The thumb-side edge of a right-hand glove, from the index finger back along the hand, rubs on tables and keyboards. It needs a cover, which must also hide the spare wire of the index finger's motor.

Coordinates run from the middle of the controller's underside: x to the thumb, y to the wrist, z up. The cover lies on a 1 mm cloth back that ends at the side seam, on the plane through (0, 0, -23) with normal (-1, -1, 10). A knuckle overlay ends near (35, -73), (40, -53) and (41, -44). The finger's mouth, near (44, -82), has a 3 mm hem. The gap to the middle finger, 4 mm wide, runs from near (21.5, -57) toward (27, -76), and its seam takes up the 3.5 mm of cloth beside it.

Two 1 mm cores, side by side, enter at (39, -39) and leave at (46, -46). Between them they loop to x = 52.5, measured round the hand, with 5 mm bends. A fist draws 16 mm out of that loop. Make 20 a year.

Rubbing sets the material: leather, 1.5 mm thick. The piece wraps the edge of the hand and the side of a finger at once, so it is blocked on the hand form and then trimmed.

The loop has to slide, so the form raises a bay round (48, -41) with a radius of 8 mm. It stands 1.5 mm off the cloth, half a millimetre more than a core. Beside the knuckle is a good place for it, since a fist does not draw the leather tight there.

Toward the side seam the bay closes over 5 mm, which brings the leather down flat where it is sewn. Near the finger's mouth the inner edge meets the knuckle overlay without a double layer. Further back it stands clear, to let the wires out. At the finger's mouth the cap stops at the 3 mm hem.

CAD program (CadQuery, mm):

```python
"""Index cap."""

import math
import cadquery as cq

HAND = [
    (-108, -58, 69, 6, (-47, -41, -68), (-14, -26, -51), (16, -25, -50), (53, -27, -50)),
    (-90, -56, 62, 6, (-45, -33, -60), (-16, -19, -46), (13, -18, -44), (47, -20, -45)),
    (-74, -54, 57, 6, (-43, -26, -53), (-18, -13, -42), (11, -11, -40), (42, -14, -41)),
    (-58, -52, 51, 5, (-42, -20, -47), (-20, -8, -38), (9, -6, -36), (36, -9, -37)),
    (-42, -50, 47, 2, (-38, -15, -41), (-19, -5, -33), (6, -3, -32), (31, -5, -34)),
    (-22, -49, 44, 0, (-35, -6, -39), (-19, -4, -36), (3, -4, -36), (26, -4, -38)),
    (0, -50, 45, 0, (-35, -6, -41), (-19, -4, -43), (1, -4, -46), (24, -4, -53)),
    (22, -47, 41, 0, (-32, -7, -43), (-19, -4, -45), (0, -4, -48), (20, -4, -52)),
    (42, -42, 29, 0, (-26, -5, -41), (-15, -1, -45), (-4, 0, -46), (12, -3, -43)),
    (54, -42, 24, 0, (-28, -2, -38), (-17, 2, -42), (-7, 3, -43), (8, 0, -40)),
    (70, -46, 20, 0, (-32, 1, -35), (-21, 5, -39), (-11, 6, -40), (4, 3, -37)),
    (86, -50, 16, 0, (-36, 4, -32), (-25, 8, -36), (-15, 9, -37), (0, 6, -34)),
]
FULLNESS = 2.4  # of the hand's edges; 2 is an ellipse
PALM_GROOVE = 0.8  # of the groove on the back
HAND_SECTIONS = 25
SIDE_SEAM = cq.Plane(origin=(0, 0, -23), xDir=(10, 0, 1), normal=(-1, -1, 10))  # between back and palm
CLOTH = 1  # back, palm and thumb stall
STOUT_LEATHER = 1.5
HEM_WIDTH = 3
CAP_TOP = CLOTH + STOUT_LEATHER
DROOP = 15
FAR = 100  # past the glove
CROTCH = ((21.5, -57), 16)  # place and heading of the gap beside the index finger's stall
GAP = 4
MATT = 3.5  # the leather stops so far short of each gap
MOUTH = ((44, -82), 17)
CORNER = 5  # of the leather panels
POCKET = [(12, -42), (0, -44), (0, -41), (-20, -41), (-36, -40)]  # the form is also raised along this line, further across the hand; that does not reach this cap
POCKET_H, POCKET_R, POCKET_FADE = 1.5, 11, 7
BAYS = [((-45, -29), 9), ((48, -41), 8)]  # middle, with x measured round the hand, and radius; the first is at the little finger's side, the second is the room for the loop under this cap
BAY_CLOSE = 5  # over this way a bay closes toward the side seam
INDEX_CAP = [(25, -75), (35, -73), (41, -69), (45, -62), (46, -49), (41, -44), (41, -20), (38, 14), (72, 14), (72, -98), (32, -98)]


def through(xs, ys, x):
    """The value at x of a curve through the points that never overshoots them, and runs on straight at its ends."""
    rates = [(b - a) / (q - p) for p, q, a, b in zip(xs, xs[1:], ys, ys[1:])]
    slopes = [rates[0], *(2 * p * q / (p + q) if p * q > 0 else 0 for p, q in zip(rates, rates[1:])), rates[-1]]
    if not xs[0] < x < xs[-1]:
        end = 0 if x <= xs[0] else -1
        return ys[end] + slopes[end] * (x - xs[end])
    k = max(i for i, p in enumerate(xs) if p <= x)
    step = xs[k + 1] - xs[k]
    t = (x - xs[k]) / step
    return (1 + 2 * t) * (1 - t) ** 2 * ys[k] + t * (1 - t) ** 2 * step * slopes[k] + t * t * (3 - 2 * t) * ys[k + 1] + t * t * (t - 1) * step * slopes[k + 1]


def hand_row(y):
    columns = zip(*[(*row[1:4], *row[4], *row[5], *row[6], *row[7]) for row in HAND])
    left, right, groove, *digits = (through([row[0] for row in HAND], column, y) for column in columns)
    return left, right, groove, digits[0::3], digits[1::3], digits[2::3]


def skin(x, y, side=1):
    """The point of the hand's back (side 1) or palm (side -1) at x, y."""
    left, right, groove, xs, backs, palms = hand_row(y)
    back, palm = through(xs, backs, x), through(xs, palms, x)
    out = min(max((xs[0] - x) / (xs[0] - left), (x - xs[-1]) / (right - xs[-1]), 0), 1)
    dip = sum(math.sin(math.pi * (x - a) / (b - a)) ** 2 for a, b in zip(xs, xs[1:]) if a < x < b)
    half = (back - palm) / 2 * (1 - out**FULLNESS) ** (1 / FULLNESS) - groove * dip * (0.4 + 0.6 * dip) * (1 if side > 0 else PALM_GROOVE)
    return cq.Vector(x, y, (back + palm) / 2 + side * half)


def draped(across, y):
    """The point of the skin for the middle of a bay, past the outer fingers' crowns: across is measured round the hand's edge."""
    left, right, _, xs, _, _ = hand_row(y)
    crown, edge = (xs[0], left) if across < xs[0] else (xs[-1], right)
    side = cq.Wire.makePolygon([skin(crown + (edge - crown) * math.sin(math.radians(turn)), y) for turn in range(91)])
    return side.positionAt(abs(across - crown) / side.Length())


def ease(t):
    t = min(max(t, 0), 1)
    return t * t * (3 - 2 * t)


pocket_line = [cq.Vector(*at) for at in POCKET]
bays = [(draped(*at), radius) for at, radius in BAYS]


def pocket(point):
    """How far the leather stands off the cloth back."""
    here = cq.Vector(point.x, point.y)
    off = min(
        (here - a - (b - a) * min(max((here - a).dot(b - a) / (b - a).Length ** 2, 0), 1)).Length
        for a, b in zip(pocket_line, pocket_line[1:])
    )
    off_bay = min((point - middle).Length - radius for middle, radius in bays)
    bay = ease(1 - off_bay / POCKET_FADE) * ease(SIDE_SEAM.toLocalCoords(point).z / BAY_CLOSE)
    return POCKET_H * max(ease(1 - (off - POCKET_R) / POCKET_FADE), bay)


def hand_ring(y):
    """Points round the hand, from the middle of the palm."""
    left, right, _, xs, _, _ = hand_row(y)
    edge = [(1 + math.tan(math.radians(turn)) ** FULLNESS) ** (-1 / FULLNESS) for turn in range(0, 90, 15)]
    across = [xs[0] + (left - xs[0]) * e for e in edge]
    across += [a + (b - a) * k / 8 for a, b in zip(xs, xs[1:]) for k in range(8)]
    across += [xs[-1] + (right - xs[-1]) * e for e in (0, *edge[::-1])]
    middle = len(across) // 2
    return [skin(x, y, -1) for x in across[middle:0:-1]] + [skin(x, y) for x in across] + [skin(x, y, -1) for x in across[-2:middle:-1]]


def ring_axis(ring):
    quarter = len(ring) // 4
    return (ring[2 * quarter] - ring[0]).cross(ring[3 * quarter] - ring[quarter]).normalized()


def lofted(rings, level):
    """The solid through flat rings of points, each grown in its plane so that the skin moves out by level and pocket."""
    wires = []
    for i, ring in enumerate(rings):
        before, after, axis = rings[max(i - 1, 0)], rings[min(i + 1, len(rings) - 1)], ring_axis(ring)
        points = []
        for j, point in enumerate(ring):
            normal = (ring[(j + 1) % len(ring)] - ring[j - 1]).cross(after[j] - before[j]).normalized()
            normal = normal - axis * normal.dot(axis)
            points.append(point + normal * ((level + pocket(point)) / normal.dot(normal)))
        spline = cq.Edge.makeSpline(points, periodic=True, parameters=list(range(len(ring) + 1)))
        wires.append(cq.Wire.assembleEdges([spline]))
    return cq.Solid.makeLoft(wires)


def lane(place, width, start=0):
    """A block running ahead from a place and heading, from start on."""
    (x, y), heading = place
    return (
        cq.Workplane("XY")
        .box(width, FAR, 2.5 * FAR)
        .translate((0, -start - FAR / 2, 0))
        .rotate((0, 0, 0), (0, 0, 1), heading)
        .translate((x, y, 0))
    )


# The leather panel: it stops short of the gap between the fingers, and at the hem
pattern = (
    cq.Workplane("XY")
    .workplane(offset=-FAR)
    .polyline(INDEX_CAP)
    .close()
    .extrude(2 * FAR)
    .edges("|Z")
    .fillet(CORNER)
    .cut(lane(CROTCH, GAP + 2 * MATT))
    .cut(lane(MOUTH, FAR, -HEM_WIDTH))
    .rotate((0, 0, 0), (1, 0, 0), DROOP)
)
above_seam = cq.Workplane(SIDE_SEAM).box(4 * FAR, 4 * FAR, 2 * FAR, centered=(True, True, False))

front, rear = HAND[0][0], HAND[-1][0]
rings = [hand_ring(front + (rear - front) * k / (HAND_SECTIONS - 1)) for k in range(HAND_SECTIONS)]

result = (
    pattern.intersect(above_seam)
    .intersect(cq.Workplane(obj=lofted(rings, CAP_TOP)))
    .cut(cq.Workplane(obj=lofted(rings, CLOTH)))
)
```
